- Carries spray liquid from a drone's pump to its flowmeter.
- Datum: centre of the pump port's mouth; the port faces -y, z up.
- Flowmeter inlet: mouth centre at (12, -17.4, -24), facing -x.
- Both are push-in ports for 1/4 inch tube, and each takes 10 mm of it.
- The space toward -x is open for at least 60 mm.
- Pressure 3.5 bar; flow 2.4 L/min.
- The pump vibrates, and the two ports may stand slightly off their places.
- Liquid: pesticide and rinse water. Outside: dust and spray.
- 3,000 a year.

The ports face different ways and are only 24 mm apart in height, too close for a hose to turn without kinking. A bent metal tube keeps its bore. Stainless 316 resists the chemicals, and annealed 1/4 inch tube fits the ports directly.

From the pump the pipe runs toward -y, turns 90 degrees toward -x, then makes a half turn down and back into the flowmeter. Both bends have a 12 mm centre-line radius, so one former makes them, and the half turn gives exactly the 24 mm drop. There are 12 mm of straight tube between the bends. The loop's centre line reaches 36 mm toward -x, and its length lets it flex a little when the ports are out of place.

The wall is 0.7 mm, which leaves a 4.95 mm bore. At 2.4 L/min the liquid moves at 2.1 m/s. Hoop stress at 3.5 bar is below 2 MPa, so pressure does not set the wall.

The part in FreeCAD (millimetres):

```python
"""Delivery pipe. A thin, open loop from the pump's head to the flowmeter; its origin is its first corner."""

import math

import FreeCAD as App
import Part
from FreeCAD import Vector

INCH = 25.4
SHEET = 1.9
PUMP_X = 13
PUMP_Y = 20
PIPE_D = INCH / 4
PIPE_WALL = 0.7
PIPE_BEND = 12
PIPE_REACH = 36
TAB_X = 28
TAB_Y = -26
PUMP_PORT_X = -31
PUMP_PORT = 38
METER_HALF = 34
METER_OFF = 7.5
STEM_IN = 10
METER_Y = TAB_Y - SHEET - METER_OFF
PIPE_START, PIPE_END = PUMP_Y - PUMP_PORT + STEM_IN - METER_Y, TAB_X - METER_HALF + STEM_IN - PUMP_X - PUMP_PORT_X

r, turn = PIPE_BEND, PIPE_BEND - PIPE_REACH
start = Vector(0, PIPE_START, 0)
mid = r - r / math.sqrt(2)
path = Part.Wire([
    Part.LineSegment(start, Vector(0, r, 0)).toShape(),
    Part.Arc(Vector(0, r, 0), Vector(-mid, mid, 0), Vector(-r, 0, 0)).toShape(),
    Part.LineSegment(Vector(-r, 0, 0), Vector(turn, 0, 0)).toShape(),
    Part.Arc(Vector(turn, 0, 0), Vector(-PIPE_REACH, 0, -r), Vector(turn, 0, -2 * r)).toShape(),
    Part.LineSegment(Vector(turn, 0, -2 * r), Vector(PIPE_END, 0, -2 * r)).toShape(),
])


def sweep(radius):
    profile = Part.Wire([Part.makeCircle(radius, start, Vector(0, -1, 0))])
    return path.makePipeShell([profile], True, False)


pipe = sweep(PIPE_D / 2).cut(sweep(PIPE_D / 2 - PIPE_WALL))

result = pipe
Part.show(result)
```
